Mains and house air enter a bench machine low at its back, through a panel that stands on the base plate, against the inside of the rear cover. In mm right of the middle (seen from the front) and up from the base, it holds a snap-in C14 inlet for 2 mm sheet, cut-out 27.5 × 32, at (110, 90); M14 air unions at (-67, 25) and (-129, 75); and a regulator with a 27 mm gauge at (-100, 110) and M4 threads at (-114, 95) and (-86, 95). The base has M4 threads 13.8 mm in front of the cover at ±50 and ±130, and one at 78 for the earth lead, which must make contact through the panel; a lift's tail, 34 mm wide, sinks at the middle to 2 mm above the base and ends 7.8 mm in front of the cover. Allow for a push of 20 N, and for 60 panels a year.

The inlet's snaps ask for 2 mm sheet, so I make the whole panel from that: 5052 aluminium, cut by laser with all its openings and folded once. It is an L, 280 mm wide and 130 mm high, with a 22 mm foot that points forward over the base's threads.

The lift's tail comes down to the height of the foot's upper face. A gap 50 mm wide in the foot, carried 8 mm up the wall, lets it pass with 8 mm at each side.

That gap splits the fold in two. A push of 20 N on the inlet, 90 mm up, bends the right half, 115 mm wide: 1,800 N mm over 115 × 2² / 6 = 77 mm³ gives 23 MPa, which 5052-H32 bears easily.

The earth screw passes through the foot. Anodising would insulate that joint, so the panel is only tumbled to take off its burrs, and stays bare.

The part in CadQuery (millimetres):

```python
"""Service panel."""

import cadquery as cq

SIDES = (-1, 1)
CLEAR = {2: 2.4, 3: 3.4, 4: 4.5, 5: 5.5, 6: 6.6, 8: 9}
BACK, SKIN = 100, 1.2
INNER_BACK = BACK - SKIN
FOOT_H = 10
BASE_T = 10
BASE_TOP = FOOT_H + BASE_T
SHEET, FLANGE = 2, 22
SERVICE_HALF, SERVICE_TOP, SERVICE_GAP = 140, 150, 50
SERVICE_SCREWS = [(s * x, 85) for s in SIDES for x in (50, 130)]
INLET, INLET_CUT = (110, 110), (27.5, 32)
REGULATOR = 40
REGULATOR_AT = (-100, 130)
REGULATOR_HOLES = [(s * 14, -15) for s in SIDES]
GAUGE_D = 27
ELBOW_H = 13
UNIONS = [(REGULATOR_AT[0] + REGULATOR / 2 + ELBOW_H, 45), (-129, 95)]
UNION_D = 14
EARTH_STUDS = [(78, 85, BASE_TOP + SHEET), (102, -165, BASE_TOP), (-118, 45, BASE_TOP), (90, -288, BASE_TOP), (104, 40, BASE_TOP)]


height = SERVICE_TOP - BASE_TOP
panel = (
    cq.Workplane("YZ")
    .moveTo(0, height)
    .lineTo(0, 2 * SHEET)
    .tangentArcPoint((-2 * SHEET, 0), relative=False)
    .lineTo(-FLANGE, 0)
    .lineTo(-FLANGE, SHEET)
    .lineTo(-2 * SHEET, SHEET)
    .tangentArcPoint((-SHEET, 2 * SHEET), relative=False)
    .lineTo(-SHEET, height)
    .close()
    .extrude(SERVICE_HALF, both=True)
    .cut(cq.Workplane("XY").box(SERVICE_GAP, 2 * FLANGE, 8 * SHEET))  # clears the lift's tail
)
panel = (
    panel.copyWorkplane(cq.Workplane("XY"))
    .pushPoints([(x, y - INNER_BACK) for x, y in SERVICE_SCREWS + [EARTH_STUDS[0][:2]]])
    .circle(CLEAR[4] / 2)
    .cutBlind(SHEET)
)
panel = (
    panel.copyWorkplane(cq.Workplane("XZ"))
    .pushPoints([(x, z - BASE_TOP) for x, z in UNIONS])
    .circle((UNION_D + 0.2) / 2)
    .cutBlind(SHEET)
)
regulator = cq.Workplane("XZ", origin=(REGULATOR_AT[0], 0, REGULATOR_AT[1] - BASE_TOP))
panel = panel.copyWorkplane(regulator).circle((GAUGE_D + 1) / 2).cutBlind(SHEET)
panel = (
    panel.copyWorkplane(regulator)
    .pushPoints(REGULATOR_HOLES)
    .circle(CLEAR[4] / 2)
    .cutBlind(SHEET)
)

# IEC 60320 C14 inlet
inlet = (
    cq.Workplane("XZ", origin=(INLET[0], 0, INLET[1] - BASE_TOP))
    .rect(*INLET_CUT)
    .extrude(SHEET)
    .edges("|Y")
    .fillet(1)
)
panel = panel.cut(inlet)

result = panel
```
